- Holds the lower end of a robot's cable harness still, while the harness above it twists half a turn each way.
- Datum: the harness's axis, seen along it.
- The harness is 16 loose lines, none thicker than 5 mm. They are already connected above, so they have to be laid in from the side.
- A split rubber bush closes round them: 28 mm outside, 5 mm long, with a 34 mm collar.
- Two hexagon posts, 7 mm across flats with M4 threads, end at (−10, −25) and (−10, 25).
- A motor's encoder stands beyond x = −36.
- Dry, inside the base's casing; no sharp edges near the cables.
- 300 a year.

Lines that are already connected can't be threaded through a closed ring, so this ring has a slit. It is 6 mm wide, to pass the thickest line of 5 mm, and faces away from the posts, where hands can reach it. The split bush is then closed round the lines and pushed into the 28 mm opening.

The harness's twist tries to turn the bracket. One post would let it swing, so two arms, 11 mm wide, run to both posts, nearly 27 mm from the centre.

It is a flat piece, laser cut from 4.76 mm S235. That thickness matches the bush's 5 mm length and keeps the slit ring, 4 mm wide, stiff without a bend or weld. Tumbling takes the edges off before zinc plating, so that they don't cut the lines as they go in.

The model, in build123d:

```python
"""Swivel bracket."""

import math
from types import SimpleNamespace as Sizes
from build123d import *

CLEARANCE = {2.5: 2.9, 3: 3.4, 4: 4.5, 5: 5.5, 8: 9}
THICK_PLATE = 4.76


def polar(radius, angle, centre=(0, 0)):
    return (centre[0] + radius * math.cos(math.radians(angle)), centre[1] + radius * math.sin(math.radians(angle)))


def grid(firsts, seconds):
    return [(u, v) for u in firsts for v in seconds]


SLIT = 6
LONG_POST = (4, 7, 55, 6)
GRIP_1 = Sizes(at=(0, 0), bore=18.5, hole=28, posts=grid((-10,), (-25, 25)), spacer=LONG_POST)  # the posts' places are counted from the grip's


def disc(d):
    with BuildSketch() as shape:
        Circle(d / 2)
    return shape.sketch


def slot(start, end, width):
    with BuildSketch() as sketch:
        with Locations((Vector(start) + Vector(end)) / 2):
            SlotCenterToCenter(math.dist(start, end), width, rotation=math.degrees(math.atan2(end[1] - start[1], end[0] - start[0])))
    return sketch.sketch


def plate(outline, thickness, cut_outs=(), round_holes=()):
    """round_holes: (diameter, spots)."""
    with BuildPart() as sheet:
        with BuildSketch():
            add(outline)
            for cut_out in cut_outs:
                add(cut_out, mode=Mode.SUBTRACT)
            for d, spots in round_holes:
                with Locations(*spots):
                    Circle(d / 2, mode=Mode.SUBTRACT)
        extrude(amount=thickness)
    return sheet.part


grip = GRIP_1

# The harness's centre is its origin, and the slit lies opposite the posts
away = sum(math.degrees(math.atan2(-v, -u)) for u, v in grip.posts) / len(grip.posts)
opening = disc(grip.hole) + slot((0, 0), polar(grip.hole, away), SLIT)

result = plate(disc(grip.hole + 8) + [slot((0, 0), post, 11) for post in grip.posts], THICK_PLATE, [opening], [(CLEARANCE[4], grip.posts)])
```
